This part is the turning plug of a vacuum stopcock. Heights are from the passage's axis.

- Seat: borosilicate 3.3, 1:10, 17.9 mm at height 0, wide end up, rims at +20.5 and -20.5. Two opposite 5 mm ports at height 0. The plug goes in from above.
- Handle: a glass foot of 9.8 mm, joined at +29.3.
- Spring: round the lower end, 12.1 mm inside at its narrow end, from -20.5 to -34.
- Retainer: 1.2 mm wire just under the spring, gripping a neck of 8.4 mm from both sides and pulling down with 6 N. It is pushed on sideways.

Open, it passes at least 3.5 mm; a quarter turn shuts it against 1 bar. Torque reaches 170 N mm. It must seat deeper as it wears. Mass up to 15 g, lowest point -45. Solvent vapour, -20 to 100 °C, 121 °C in the autoclave. 600 a year.

Solid glass would weigh about 30 g, twice the limit, so the key is blown hollow from borosilicate 3.3 tube, the seat's own glass. The outer wall is about 1.6 mm and the mass is about 13 g. A 6.5 mm cross tube is sealed in and carries the 4 mm bore, which keeps gas out of the hollow. The taper is ground after annealing, then lapped in its barrel.

- The ground face runs from -21 to +21.2, past both rims, so wear leaves no ledge.
- Shut, bore and port are 9.5 mm apart round the ground face.
- The tail is 11.4 mm: it passes the seat's small end and centres the spring with 0.35 mm a side.
- The groove's lower flank is at -35.2, under the wire, and takes the 6 N. Above the neck the groove slopes out to the tail.
- The hollow stops at -31 with a round bottom, so the groove lies in solid glass.

CAD program (FreeCAD, mm):

```python
"""Key."""

import math

import FreeCAD as App
import Part
from FreeCAD import Vector

TAPER = 1 / 10  # on the diameter: key and seat
SEAT_D = 17.9  # at the ports; key and seat are lapped together
FILM = 0.005  # of grease between key and seat
BORE = 4
BARREL_D = 23.4
KEY_TOP = 21.2  # upper end of the ground taper
KEY_LOW = -21  # its lower end, clear through the seat, so that wear leaves no ledge
KEY_WALL, CROSS_TUBE_D = 1.6, 6.5
NECK_D, NECK_Z, SEAM_Z = 9.8, 28.4, 29.3
TAIL_D, TAIL_TOP, TAIL_END = 11.4, -22.5, -38.5
HOLLOW_END = -31
GROOVE_D, GROOVE_TOP = 8.4, -32.8  # the tail above it centres the spring
CLIP_WIRE, CLIP_Z = 1.2, -34.6


def seat_r(z):
    return (SEAT_D + TAPER * z) / 2


def key_r(z):
    return seat_r(z) - FILM


def key_outside(stock=0):
    flank = CLIP_Z - CLIP_WIRE / 2
    return [(0, TAIL_END), (TAIL_D / 2, TAIL_END, 1.3), (TAIL_D / 2, flank, 0.9), (GROOVE_D / 2, flank, 0.5), (GROOVE_D / 2, flank + 1.6, 0.6),
            (TAIL_D / 2, GROOVE_TOP, 1), (TAIL_D / 2, TAIL_TOP, 1.5), (key_r(KEY_LOW) + stock, KEY_LOW + stock),
            (key_r(KEY_TOP) + stock, KEY_TOP - stock), (NECK_D / 2, NECK_Z, 2), (NECK_D / 2, SEAM_Z), (0, SEAM_Z)]


def key_room():
    tail, low, top = TAIL_D / 2 - KEY_WALL, KEY_LOW + 1, KEY_TOP - 0.5
    return [(0, HOLLOW_END), (tail, HOLLOW_END, 3.5), (tail, TAIL_TOP + 0.8, 2), (key_r(low) - KEY_WALL, low, 2),
            (key_r(top) - KEY_WALL, top, 2), (NECK_D / 2 - KEY_WALL, NECK_Z - 1, 2), (0, NECK_Z - 1)]


def turned(profile):
    """A profile of (r, z, corner radius) revolved about the z axis."""
    points = [Vector(p[0], 0, p[1]) for p in profile]
    edges = []
    start = end = points[0]  # the first corner is sharp
    for i in range(1, len(points)):
        corner = points[i]
        if profile[i][2:]:
            radius = profile[i][2]
            back = (points[i - 1] - corner).normalize()
            ahead = (points[(i + 1) % len(points)] - corner).normalize()
            half = back.getAngle(ahead) / 2
            setback = radius / math.tan(half)
            middle = corner + (back + ahead).normalize() * (radius / math.sin(half) - radius)
            first, last = corner + back * setback, corner + ahead * setback
            edges.append(Part.LineSegment(end, first).toShape())
            edges.append(Part.Arc(first, middle, last).toShape())
            end = last
        else:
            edges.append(Part.LineSegment(end, corner).toShape())
            end = corner
    edges.append(Part.LineSegment(end, start).toShape())
    return Part.Face(Part.Wire(edges)).revolve(Vector(0, 0, 0), Vector(0, 0, 1), 360)


def cross_cylinder(diameter):
    return Part.makeCylinder(diameter / 2, BARREL_D, Vector(0, -BARREL_D / 2, 0), Vector(0, 1, 0))


# the sealed hollow round the cross tube, whose seals flow round in the flame
room = turned(key_room()).cut(cross_cylinder(CROSS_TUBE_D))
key = turned(key_outside()).cut(room).cut(cross_cylinder(BORE))

result = key
Part.show(result)
```
